One handle has to latch the middle door to the right post at three heights. Design the bar that links them. Depths are forward from the post's front face, heights from the floor.

- Post: 2 mm sheet with three slots, 8 wide and 40 high, lower edges at 999, 1,239 and 1,479.
- Door: room for the bar from 3 to 25 mm forward. Two 8 mm pins, 15 forward at heights 1,050 and 1,420, carry and guide it.
- Handle: a 6 mm pin on a 30 mm radius about a pivot 44 forward, height 1,115. It swings from 20° below level to 20° above, on the post's side of the pivot. With the handle fully open, its own weight of 1.4 N hangs 64 mm forward of the pivot.
- The handle's screws reach up to 6 mm into the door's room at heights 1,165 and 1,293.

The hand force is about 40 N. In an internal arc the door may pull with an estimated 1.6 kN at each slot. 1,500 a year.

The handle's pin rises 2 × 30 × sin 20° = 20.5 mm, and that travel sets the bar's shape. Three hooks pass through the post's slots and hang 13 mm below their edges. Lifted, they clear the edges by 7.5 mm. A sloped lead draws the door in to 0.2 mm of play behind the post.

Two upright slots, 8.2 mm wide, give the guide pins the same 20.5 mm. The bar doesn't surely drop shut by its weight: at full lift its 3.2 N × 28 mm = 90 N mm only balances the open handle's 1.4 N × 64 mm = 90 N mm. The handle must be pushed home. The handle's pin runs in a level slot 9 mm long, as its arc also moves it 1.8 mm sideways. Two notches pass the handle's screws.

It is 4 mm S700MC, cut by laser in one piece and zinc plated. That leaves 2 mm each side in the post's slots.

The arc load sets the steel. At the guide pins the slotted 19 mm bar sees 1,600 × 55 / 221 = 400 MPa, so S235, which yields at 235, would bend. Below the lower pin it is worse, as the slot's two 5.4 mm sides also bend singly. Each takes half the hook's load: 800 × 10.3 / 19.4 = 425 MPa, on top of 1,600 × 45 / 13.6 / 21.6 = 245 MPa along it, 670 MPa in all. S700MC bears it at the same 4 mm. Its yield of 700 MPa is only 4% above that, but past it just the sides' edges yield at first: fully plastic, each side bears about 18,000 N mm against the 800 × 10.3 = 8,200 N mm it gets.

The model, in build123d:

```python
"""Latch bar. Y runs rearward from the post's front face, so depths forward are negative; Z runs up from the floor."""

from math import cos, radians, sin
from build123d import *

def both(half, middle=0):
    return middle - half, middle + half


def polar(radius, angle, centre=(0, 0)):
    return centre[0] + radius * cos(radians(angle)), centre[1] + radius * sin(radians(angle))


X = Vector(1, 0, 0)
Y = Vector(0, 1, 0)
CUT = Mode.SUBTRACT
PIN_HOLE = 8.2
T = 2
WING = -27
HANDLE_PIVOT = (-44, 1115)
HANDLE_SWING = 40
FINGER = 30
HANDLE_SCREWS = (50, 178)  # above the pivot
FINGER_PIN = polar(FINGER, -HANDLE_SWING / 2)
LATCH_LIFT = -2 * FINGER_PIN[1]
HOOKS, LATCH_GUIDES, LATCH_Y = (1000, 1240, 1480), (1050, 1420), -15
LATCH_T = 4  # S700MC, as an arc puts 670 MPa on the sides of the lower guide slot


def across(axis, level=0):
    return Plane.YZ.offset(level) if axis == X else Plane.XZ.offset(-level) if axis == Y else Plane.XY.offset(level)


def pad(axis, span, size, radius, centres=((0, 0),), mode=Mode.ADD):
    """Rounded rectangles, or slots where the radius is half the width."""
    with BuildSketch(across(axis, span[0])) as section:
        with Locations(*centres):
            if 2 * radius < min(size):
                RectangleRounded(*size, radius)
            else:
                SlotOverall(max(size), min(size), rotation=90 * (size[1] > size[0]))
    extrude(section.sketch, span[1] - span[0], dir=axis, mode=mode)


def outline(plane, corners):
    """A closed sketch through corners (u, v) or (u, v, radius)."""
    with BuildSketch(plane) as section:
        Polygon(*(corner[:2] for corner in corners), align=None)
        for u, v, radius in (corner for corner in corners if len(corner) == 3):
            fillet(section.vertices().sort_by_distance((u, v, 0))[0], radius)
    return section.sketch


def slab(axis, span, corners, mode=Mode.ADD):
    extrude(outline(across(axis, span[0]), corners), span[1] - span[0], dir=axis, mode=mode)


plate = both(LATCH_T / 2)
with BuildPart() as bar:
    pad(X, plate, (19, HOOKS[-1] - HOOKS[0] + 50), 3, [(LATCH_Y, (HOOKS[0] + HOOKS[-1]) / 2 + 8)])
    for z in HOOKS:
        slab(X, plate, [(LATCH_Y, z), (T + 0.2, z), (T + 0.2, z - 8), (T + 3, z - 14), (13, z - 14, 2), (13, z + 16, 5), (LATCH_Y, z + 16)])
    pad(X, plate, (PIN_HOLE, PIN_HOLE + LATCH_LIFT), PIN_HOLE / 2, [(LATCH_Y, z - LATCH_LIFT / 2) for z in LATCH_GUIDES], CUT)
    pad(X, plate, (14, LATCH_LIFT + 20), 3, [(WING + T, HANDLE_PIVOT[1] + z - LATCH_LIFT / 2) for z in HANDLE_SCREWS], CUT)
    pad(X, plate, (9, 6.2), 3.1, [(LATCH_Y, HANDLE_PIVOT[1] + FINGER_PIN[1])], CUT)

result = bar.part
```
